- Joins the top of an artificial shin to its knee shaft.
- Datum: knee axis; x backwards, z up. The shin's 30 mm tube end stands on an axis at x = -17. A 3.5 mm flange on top of it needs a seat at z = -28.5. The fitter must be able to take the tube out.
- A hinge block, 28.5 mm wide with its washers, turns on a 16 mm steel shaft and sweeps a radius of 16.2 mm below it, and 19.5 mm behind it as it bends. The shaft must not turn in the fork under 52 N m.
- Straight, the block's nose has its underside at z = -4, with two rubber pads that stand out 3 mm and take 30 N m. The toe load brings 126 N m here. The underside has an 8.4 mm hole at x = -33, with a screw head in it that must stay free, and a 4.5 mm hole at x = -20.5.
- A 3 mm push rod passes down to the tube's axis.
- An M8 × 20 spring plunger must press on the block's rim.
- Bent, the block stops at 135 degrees.
- Rain, dust, -10 to 50 °C. 100 a year.

7075-T6 keeps a part of this bulk light. A turned blank gives the tube clamp and cone; milling gives the rest.

Two cheeks, 7.6 mm thick, leave a 28.8 mm gap. Their roots have radii of 3 mm outside and 2 mm inside, since they bend at each step. One cheek has a six-lobed hole for the shaft: 52,000 / 8.95 / 6 = 970 N a lobe, about 80 MPa of bearing pressure if all share, with an estimated peak of 270 MPa in the cheek. The other is plain, so the shaft slides in from one side.

The pads rest on a ledge at z = -7. A land between them meets the nose after 1 mm of squeeze and takes the other 96 N m. The nose has by then turned 1.9 degrees, so the land rises to match, from z = -5 at x = -29.5 to z = -4.7 at x = -20.5. On a level land only the front edge would bear, with 0.3 mm open at its back, and that edge would be crushed. The sloped one takes about 3.8 kN on some 55 mm² of contact, or 70 MPa.

Below, a 2 mm slit and an M6 bolt close the 30 mm bore. A notch through the front wall lets the clamp flex. An 8 mm slot passes the rod, a rebate takes the rubber that ends bending, and a tapped hole the plunger.

The part in FreeCAD (millimetres):

```python
"""Knee fork."""

import math
import FreeCAD as App
import Part
from FreeCAD import Vector


def sin(degrees):
    return math.sin(math.radians(degrees))


def cos(degrees):
    return math.cos(math.radians(degrees))


def tan(degrees):
    return math.tan(math.radians(degrees))


TUBE_D = 30
SLIT = 2
PINCH_M6 = (6.6, 11)
KNEE_BACK, KNEE_UP = 17, 57
FORK_D, FORK_W, FORK_GAP, FORK_FRONT, FRONT_R = 36, 44, 28.8, -34, 55
CONE_Z, CONE_TOP, CONE_ANGLE, CHEEK_LOW, CHEEK_R, CHEEK_TOP, CHEEK_BROW, BROW_X, CHEEK_EDGE = -25.5, -12, 30, -17, 17, 13.5, 30, -7, 1.2
CONE_BLEND, FLOOR_BLEND = 3, 2  # each cheek's root is rounded into the cone outside, and into the floor of the hinge block's room inside
LEDGE_X, LEDGE_Z, ROOM_CORNER, REBATE_X, REBATE_Z, REBATE_CORNER, FORK_BORE_Z = -20.5, -7, 4.5, -1, -22.5, 4.2, -28.5
LAND_X, LAND_W, LAND_Z, LAND_RISE = -29.5, 7.2, -5, 0.3  # the block's nose meets it once the rubber pads are squeezed by 1 mm, and has then turned 1.9 degrees, so it rises to the back; it ends behind the screw head in the nose
PLUNGER_ANGLE = 216
PLUNGER_Y = 8.5
PLUNGER_D = 8
PLUNGER_MOUTH = (9, 38.5)  # drilled clear, so that the tap starts square: diameter, and how far from the knee's axis
ROD_SLOT_W, ROD_SLOT_X, ROD_SLOT_STEP = 8, (-20.4, -2.3, 5), -27
FORK_EAR, FORK_EAR_R, FORK_EAR_W, FORK_SLIT_Z, FORK_BLANK_R = (6, -48), 6.5, 20, -34, 41
FORK_EAR_BLEND = 15  # seen from above, the ears run smoothly into the tube clamp's thin wall
NOTCH_Z, NOTCH_DEPTH = (-54, -46.5), 4
SHAFT_D = 16
SPLINE_D = 19.6
SPLINE_ROOT = 16.2
LOBES = 6
LOBE_R = 2.1
LOBE_BLEND = 1.6
CLAMP_R = 16.2

ORIGIN, AXIS_Z = Vector(0, 0, 0), Vector(0, 0, 1)
XZ = App.Placement(ORIGIN, App.Rotation(Vector(1, 0, 0), 90))


def level(z):
    """The horizontal plane at this height."""
    return App.Placement(Vector(0, 0, z), App.Rotation())


def outline(steps, plane):
    """A closed outline. A step is a corner (u, v), with a third number for its radius (negative: a chamfer) if its sides are straight, or the radius of an arc between its neighbours (positive: bulging to the left)."""
    path = []
    for i, step in enumerate(steps):
        if not isinstance(step, tuple):
            path.append(step)
            continue
        corner = Vector(step[0], step[1], 0)
        if len(step) == 2:
            path.append(corner)
            continue
        size, last, following = step[2], steps[i - 1], steps[(i + 1) % len(steps)]
        before = (Vector(last[0], last[1], 0) - corner).normalize()
        after = (Vector(following[0], following[1], 0) - corner).normalize()
        if size < 0:
            path += [corner - before * size, corner - after * size]
        else:
            setback = size / math.tan(before.getAngle(after) / 2)
            path += [corner + before * setback, math.copysign(size, before.cross(after).z), corner + after * setback]

    edges = []
    here, radius = path[0], None
    for step in [*path[1:], path[0]]:
        if isinstance(step, Vector):
            start, end = plane.multVec(here), plane.multVec(step)
            if radius:
                half = (step - here) * 0.5
                sagitta = abs(radius) - math.sqrt(radius**2 - half.Length**2)
                left = Vector(-half.y, half.x, 0).normalize()
                middle = here + half + left * math.copysign(sagitta, radius)
                edges.append(Part.Arc(start, plane.multVec(middle), end).toShape())
            else:
                edges.append(Part.LineSegment(start, end).toShape())
            here, radius = step, None
        else:
            radius = step
    return Part.Face(Part.Wire(edges))


def half_section(steps):
    """Half of a turned piece's section: radius and height."""
    return outline(steps, XZ)


def both_ways(face, y):
    """An upright face, extruded this far to each side."""
    return face.translated(Vector(0, -y, 0)).extrude(Vector(0, 2 * y, 0))


def drilled(d, depth, point, way):
    """A blind hole with a drill's point, from this point against that way."""
    hole = Part.makeCylinder(d / 2, depth, point, way * -1)
    tip = Part.makeCone(d / 2, 0, d / 2 / tan(70), point - way * depth, way * -1)
    return hole.fuse(tip)


def ear_plan(d, x, width, blend_r, plane):
    """A ring's outline with clamp ears that reach to x."""
    r, w = d / 2, width / 2
    blend_x, blend_y = math.sqrt((r + blend_r)**2 - (w + blend_r)**2), w + blend_r
    u, v = blend_x * r / (r + blend_r), blend_y * r / (r + blend_r)
    return outline([(blend_x, -w), (x, -w), (x, w), (blend_x, w), blend_r, (u, v), -r, (-r, 0), -r, (u, -v), blend_r], plane)


def cone_r(z):
    return FORK_D / 2 + (z - CONE_Z) * tan(CONE_ANGLE)


def fork_section(front=False):
    """The turned blank, about the tube's axis; at the front the cone runs on up."""
    r, (x, z) = FORK_D / 2, FORK_EAR
    ear = math.hypot(x + FORK_EAR_R + KNEE_BACK, FORK_EAR_W / 2) + 0.4
    top = CONE_TOP if front else CHEEK_LOW
    root = (cone_r(top), top) if front else (cone_r(top), top, CONE_BLEND)
    return half_section([(0, FORK_BORE_Z), (TUBE_D / 2, FORK_BORE_Z), (TUBE_D / 2, -KNEE_UP, -0.6), (r, -KNEE_UP, -0.4), (r, z - FORK_EAR_R), (ear, z - FORK_EAR_R), (ear, z + FORK_EAR_R),
                         (r, z + FORK_EAR_R, 2), (r, CONE_Z, 4), root, (FORK_BLANK_R, top), (FORK_BLANK_R, CHEEK_TOP), (0, CHEEK_TOP)])


def cheek_side():
    """A cheek from the side, run out past the fork's front and down into the cone."""
    heel = (CHEEK_R * cos(-38), CHEEK_R * sin(-38))
    crown_r = 9
    crown_z = CHEEK_TOP - crown_r
    crown_x = math.sqrt((CHEEK_R - crown_r)**2 - crown_z**2)
    scale = CHEEK_R / (CHEEK_R - crown_r)
    foot = (heel[0] + (CONE_Z - heel[1]) * tan(38), CONE_Z)
    return outline([(BROW_X - CHEEK_BROW, CONE_Z), foot, heel, -CHEEK_R, (crown_x * scale, crown_z * scale), -crown_r, (crown_x, CHEEK_TOP),
                    (BROW_X, CHEEK_TOP), -CHEEK_BROW, (BROW_X - CHEEK_BROW, CHEEK_TOP - CHEEK_BROW)], XZ)


def fork_front():
    """The fork from above: its front is crowned from cheek to cheek, and so thins the tube clamp where it flexes."""
    return Part.makeCylinder(FRONT_R, KNEE_UP + CHEEK_R, Vector(FORK_FRONT + FRONT_R, 0, -KNEE_UP))


def room_plan(front, floor, corner, back=30):
    """One step of the room between the cheeks."""
    return outline([(front, -FORK_GAP / 2, corner), (back, -FORK_GAP / 2), (back, FORK_GAP / 2), (front, FORK_GAP / 2, corner)], level(floor))


def slot_plan(front, back, width, floor):
    """A slot with round ends, along x."""
    r = width / 2
    return outline([(front + r, -r), (back - r, -r), -r, (back - r, r), (front + r, r), -r], level(floor))


def spline():
    """Six round lobes. Their steep flanks take the shaft's torque without bursting the cheek, and none lies under its thin top."""
    root, lobe = SPLINE_ROOT / 2, SPLINE_D / 2 - LOBE_R
    blend = root + LOBE_BLEND
    turn = math.degrees(math.acos((blend**2 + lobe**2 - (LOBE_R + LOBE_BLEND)**2) / (2 * blend * lobe)))
    share = LOBE_R / (LOBE_R + LOBE_BLEND)
    u, v = lobe + (blend * cos(turn) - lobe) * share, blend * sin(turn) * share
    reach, spread = math.hypot(u, v), math.degrees(math.atan2(v, u))
    steps = []
    for i in range(LOBES):
        angle = i * 360 / LOBES
        for r, offset, arc in ((root, -turn, LOBE_BLEND), (reach, -spread, -LOBE_R), (reach, spread, LOBE_BLEND), (root, turn, -root)):
            steps += [(r * cos(angle + offset), r * sin(angle + offset)), arc]
    return outline(steps, XZ)


def plunger_place(r):
    """On the friction plunger's axis, this far from the knee's: the point, and the way outwards."""
    return Vector(r * cos(PLUNGER_ANGLE), PLUNGER_Y, r * sin(PLUNGER_ANGLE)), Vector(cos(PLUNGER_ANGLE), 0, sin(PLUNGER_ANGLE))


x, z = FORK_EAR

cheeks = both_ways(cheek_side(), FORK_W / 2)
cheeks = cheeks.makeChamfer(CHEEK_EDGE, [e for e in cheeks.Edges if abs(e.CenterOfMass.y) > FORK_W / 2 - 0.01])
cheeks = cheeks.fuse(Part.makeBox(100, 100, 40, Vector(-50, -50, CONE_Z - 40))).removeSplitter()
cheeks = cheeks.common(fork_front())

room_back = REBATE_X + REBATE_CORNER
room = room_plan(LEDGE_X, CHEEK_LOW, ROOM_CORNER, room_back).extrude(Vector(0, 0, 50))
room = room.makeFillet(FLOOR_BLEND, [e for e in room.Edges if e.CenterOfMass.z < CHEEK_LOW + 0.01 and e.CenterOfMass.x < room_back - 0.01])

fork = fork_section(front=True).revolve(ORIGIN, AXIS_Z, 360)
fork = fork.fuse(fork_section().rotated(ORIGIN, AXIS_Z, -90).revolve(ORIGIN, AXIS_Z, 180)).removeSplitter()
ear_height = KNEE_UP + z + FORK_EAR_R + 2
ears = ear_plan(FORK_D, x + FORK_EAR_R + KNEE_BACK, FORK_EAR_W, FORK_EAR_BLEND, level(-KNEE_UP)).extrude(Vector(0, 0, ear_height))
fork = fork.cut(Part.makeCylinder(45, ear_height, Vector(0, 0, -KNEE_UP)).cut(ears)).removeSplitter()
fork = fork.translated(Vector(-KNEE_BACK, 0, 0))
fork = fork.common(cheeks).removeSplitter()
ear_end = outline([(x, z - FORK_EAR_R), (20, z - FORK_EAR_R), (20, z + FORK_EAR_R), (x, z + FORK_EAR_R), FORK_EAR_R, (x + FORK_EAR_R, z), FORK_EAR_R], XZ)
fork = fork.cut(both_ways(ear_end, FORK_EAR_W)).removeSplitter()

# Room for the hinge block: floor, stop ledge, and the rebate for the rubber that ends bending
fork = fork.cut(room)
for step in ((-45, LAND_Z, 1), (REBATE_X, REBATE_Z, REBATE_CORNER)):
    fork = fork.cut(room_plan(*step).extrude(Vector(0, 0, 50))).removeSplitter()
ledge = Part.makeBox(90, FORK_GAP, LAND_Z - LEDGE_Z, Vector(-90, -FORK_GAP / 2, LEDGE_Z))
land = Part.makeBox(-LAND_X, LAND_W, LAND_Z - LEDGE_Z, Vector(LAND_X, -LAND_W / 2, LEDGE_Z))
fork = fork.cut(ledge.cut(land)).removeSplitter()
slope = outline([(LAND_X, LAND_Z), (LEDGE_X, LAND_Z), (LEDGE_X, LAND_Z + LAND_RISE)], XZ)
fork = fork.fuse(both_ways(slope, LAND_W / 2)).removeSplitter()  # the land's slope
for back, floor in ((ROD_SLOT_X[1], FORK_BORE_Z - 1), (ROD_SLOT_X[2], ROD_SLOT_STEP)):
    fork = fork.cut(slot_plan(ROD_SLOT_X[0], back, ROD_SLOT_W, floor).extrude(Vector(0, 0, 20))).removeSplitter()
fork = fork.cut(spline().extrude(Vector(0, FORK_W, 0)))
fork = fork.cut(Part.makeCylinder(PLUNGER_D / 2, 35, *plunger_place(CLAMP_R)))
fork = fork.cut(drilled(PLUNGER_MOUTH[0], 10, *plunger_place(PLUNGER_MOUTH[1] + 10)))
fork = fork.cut(Part.makeCylinder(SHAFT_D / 2, FORK_W, ORIGIN, Vector(0, -1, 0)))

# Tube clamp: slit, pinch bolt, and the notch at which it flexes
fork = fork.cut(Part.makeBox(40, SLIT, 40, Vector(-KNEE_BACK, -SLIT / 2, FORK_SLIT_Z - 40)))
fork = fork.cut(Part.makeCylinder(PINCH_M6[0] / 2, FORK_EAR_W / 2, Vector(x, 0, z), Vector(0, -1, 0)))
fork = fork.cut(Part.makeCylinder(3, FORK_EAR_W, Vector(x, 0, z), Vector(0, 1, 0)))
fork = fork.cut(Part.makeCylinder(PINCH_M6[1] / 2, 20, Vector(x, -FORK_EAR_W / 2, z), Vector(0, -1, 0)))
fork = fork.cut(Part.makeBox(10, FORK_D, NOTCH_Z[1] - NOTCH_Z[0], Vector(FORK_FRONT + NOTCH_DEPTH - 10, -FORK_D / 2, NOTCH_Z[0])))

result = fork.removeSplitter()
Part.show(result)
```
